A 28 kg spraying aircraft lands on two skids, and this is the right one; 3,000 are needed a year. Measured from a point on the ground under the rotors' middle (x to the tail, y to the right, z up, in mm), it bolts under a plate at z = 200 with M4 bolts at (−186, 82.5) and (−225, 55), and against the outer face of a rail at y = 107 with M4 bolts at x/z 156/238, 180/238 and 180/216, while a belly tray has its rear corner at x −237, y 68, rounded to 14. It must touch the ground at z = 0 over at least 450 mm of length, at least 220 mm out from the centre line, carry an M5 lashing eye on each leg, and take its half of a level landing at 1 m/s (7 J) without staying bent, outdoors among farm chemicals.

Seven joules must go into the skid and come back out, so I make it a spring: one strip of 7075-T6, 5 mm thick. Stored energy rises with yield strength squared, and 6061-T6 would hold only (276 / 503)² = 0.3 as much.

The runner is 26 mm wide. The legs widen to 36 mm at their roots, where they bend and twist most. All four bends have a 40 mm inside radius, which stretches the outer skin by 5 / 85 = 5.9%, about half of what the alloy stands.

The blank is laser-cut and the bends are rolled. In front the strip ends in a flat tab that widens to reach both plate bolts, with 7 mm from hole centre to edge. Beside the tray the tab's edge first runs straight on from the bend, then turns toward the bolts through a 10 mm radius that lies wholly in the flat. If the tab widened right at the bend, its edge would turn 56° in a sharp inside corner, just where the leg is stressed most, and landings could start a crack there. At the rear it turns upright into an ear for the three rail bolts. Those holes are drilled after bending, so that springback doesn't shift them. The finished skid is anodised black, because bare 7075 corrodes readily outdoors among farm chemicals. Each leg has a 5.5 mm hole for its eye; the rear one sits lower, clear of the top bend.

The model, in FreeCAD:

```python
"""Right skid."""

import math
import FreeCAD as App
import Part
from FreeCAD import Vector

SIDES = (-1, 1)  # left, right; the nose points to -x
UP = Vector(0, 0, 1)
CLEAR = {4: 4.5, 5: 5.5}  # clearance holes by screw
ROTOR_XY = 525
ARM_Z = 226
FRONT_HEADING = 125
FRONT_CLAMP = 529
PLATE_T, FRAME_GAP = 2, 48
FLOOR_Z = ARM_Z - FRAME_GAP / 2  # top of the lower plate
BELLY_Z = FLOOR_Z - PLATE_T
CLAMP_BOLT = 24
CLAMP_PITCH = 56
RAIL_W = 15
RAIL_Y = 99.5
RAIL_OUT = RAIL_Y + RAIL_W / 2
SKID_T, SKID_W, SKID_Y = 5, 26, 243
SKID_BEND_R = 40
SKID_FRONT, SKID_FRONT_SKEW, SKID_FRONT_TOP = -345, 21, (-239, 114)
SKID_REAR, SKID_REAR_SKEW, SKID_REAR_TOP = 445, 16, (190, 158)
SKID_TOP_W = 36  # the legs widen to their roots, where they bend and twist most
SKID_TAB_EDGE = 7  # from the centres of the two plate bolts to the tab's edge
SKID_TAB_NECK, SKID_TAB_R = 9, 10  # from the bend to the tab's inside corner, and its radius, which so stays in the flat
SKID_EAR = [(201, 248, 4), (146, 248, 4)]
SKID_EAR_BOLTS = [(156, 238), (180, 238), (180, 216)]
EYE_Z = (131, 123)  # the rear eye stands lower, clear of the top bend


def tan(degrees):
    return math.tan(math.radians(degrees))


def outline(points):
    """A flat face from corners (point, radius)."""
    stops = []
    for (before, _), (at, radius), (after, _) in zip(points[-1:] + points[:-1], points, points[1:] + points[:1]):
        if not radius:
            stops.append([at])
            continue
        back, on = (before - at).normalize(), (after - at).normalize()
        half = back.getAngle(on) / 2
        run = radius / math.tan(half)
        middle = at + (back + on).normalize() * (radius / math.sin(half) - radius)
        stops.append([at + back * run, middle, at + on * run])
    edges = []
    for here, after in zip(stops, stops[1:] + stops[:1]):
        if len(here) > 1:
            edges.append(Part.Arc(*here).toShape())
        edges.append(Part.LineSegment(here[-1], after[0]).toShape())
    return Part.Face(Part.Wire(edges))


# the right front arm's clamp, at the height of the tab's underside
CLAMP = App.Placement(Vector(-ROTOR_XY, ROTOR_XY, BELLY_Z - SKID_T), App.Rotation(UP, FRONT_HEADING)) * App.Placement(Vector(-FRONT_CLAMP, 0, 0), App.Rotation())
SKID_BOLTS = [CLAMP.multVec(Vector(-CLAMP_PITCH / 2, s * CLAMP_BOLT, 0)) for s in SIDES]


def skid_bend(corner, arriving, leaving, line, radius, width):
    """Sections through one skewed bend of the strip, each as its two edge points and the sheet's normal."""
    before, after = [(d - line * d.dot(line)).normalize() for d in (arriving, leaving)]
    angle, middle = before.getAngle(after), radius + SKID_T / 2
    axis = before.cross(after).normalize()
    normal = axis.cross(before)
    start = corner - arriving * (middle * math.tan(angle / 2) / arriving.dot(before))
    hinge, half = start + normal * middle, line * (width / 2 / arriving.dot(before))
    creep = line * (middle * angle * arriving.dot(line) / arriving.dot(before))
    sections = []
    for k in range(9):
        inward = App.Rotation(axis, math.degrees(angle) * k / 8).multVec(normal)
        at = hinge - inward * middle + creep * (k / 8)
        sections.append((at - half, at + half, inward))
    return sections


def skid_legs():
    """The heel bend and the top bend of the right skid's front leg, and those of its rear leg."""
    legs = []
    tops = Vector(*SKID_FRONT_TOP, BELLY_Z - SKID_T / 2), Vector(SKID_REAR_TOP[0], RAIL_OUT + SKID_T / 2, SKID_REAR_TOP[1])
    for end, x, skew, top, seat in zip(SIDES, (SKID_FRONT, SKID_REAR), (SKID_FRONT_SKEW, SKID_REAR_SKEW), tops, (UP, Vector(0, 1, 0))):
        corner, line = Vector(x, SKID_Y, SKID_T / 2), Vector(-end * tan(skew), 1, 0).normalize()
        heel = skid_bend(corner, Vector(end, 0, 0), (top - corner).normalize(), line, SKID_BEND_R, SKID_W)
        rising = (top - (heel[-1][0] + heel[-1][1]) * 0.5).normalize()
        crease = heel[-1][2].cross(seat).normalize()
        crease = crease * math.copysign(1, crease.cross(rising).dot(line.cross(rising)))
        legs.append((heel, skid_bend(top, rising, Vector(1, 0, 0), crease, SKID_BEND_R, SKID_TOP_W)))
    return legs


def skid_tab(top):
    """The front tab widens from its bend to the two plate bolts, which also hold the clamp of an arm above the plate."""
    (before, _, _), (a, b, _) = top[-2:]
    neck = a + (a - before).normalize() * SKID_TAB_NECK  # the leg's edge runs on, so that no sharp corner stands at its root
    half = math.copysign(CLAMP_BOLT + SKID_TAB_EDGE, (b - a).dot(CLAMP.Rotation.multVec(Vector(0, 1, 0))))
    tips = [(CLAMP.multVec(Vector(-CLAMP_PITCH / 2 + u * SKID_TAB_EDGE, v * half, 0)), 5) for u, v in ((1, 1), (-1, 1), (-1, -1), (1, -1))]
    a, b, neck = [Vector(p.x, p.y, BELLY_Z - SKID_T) for p in (a, b, neck)]
    return outline([(a, 0), (b, 0), *tips, (neck, SKID_TAB_R)]).extrude(UP * SKID_T)


def skid_ear(top):
    root = sorted((p.x, p.z) for p in top[-1][:2])
    points = [(x, z, 0) for x, z in root] + SKID_EAR
    return outline([(Vector(x, RAIL_OUT, z), r) for x, z, r in points]).extrude(Vector(0, SKID_T, 0))


def eye_hole(leg, z):
    """A hole square through a skid's leg, at that height on its middle."""
    (a, b, inward), (c, d, _) = leg[0][-1], leg[1][0]
    low, high = (a + b) * 0.5, (c + d) * 0.5
    at = low + (high - low) * ((z - low.z) / (high.z - low.z)) - inward * (SKID_T / 2 + 1)
    return Part.makeCylinder(CLEAR[5] / 2, SKID_T + 2, at, inward)


def make_right_skid():
    def section(a, b, normal):
        half = normal * (SKID_T / 2)
        return Part.makePolygon([a - half, b - half, b + half, a + half, a - half])

    def bend(sections):
        return Part.makeLoft([section(*s) for s in sections], True, False, False, 8)

    def strip(first, second):
        under = first[2] * (SKID_T / 2)
        points = [p - under for p in (first[0], first[1], second[1], second[0], first[0])]
        return Part.Face(Part.makePolygon(points)).extrude(under * 2)

    legs = skid_legs()
    front, rear = legs
    lengths = [strip(front[0][0], rear[0][0]), skid_tab(front[1]), skid_ear(rear[1])]
    for heel, top in legs:
        lengths += [bend(heel), strip(heel[-1], top[0]), bend(top)]
    skid = lengths[0].multiFuse(lengths[1:], 1e-3).removeSplitter()

    holes = [Part.makeCylinder(CLEAR[4] / 2, SKID_T + 2, p - UP, UP) for p in SKID_BOLTS]
    holes += [Part.makeCylinder(CLEAR[4] / 2, SKID_T + 2, Vector(x, RAIL_OUT - 1, z), Vector(0, 1, 0)) for x, z in SKID_EAR_BOLTS]
    holes += [eye_hole(leg, z) for leg, z in zip(legs, EYE_Z)]
    return skid.cut(holes)


result = make_right_skid()
Part.show(result)
```
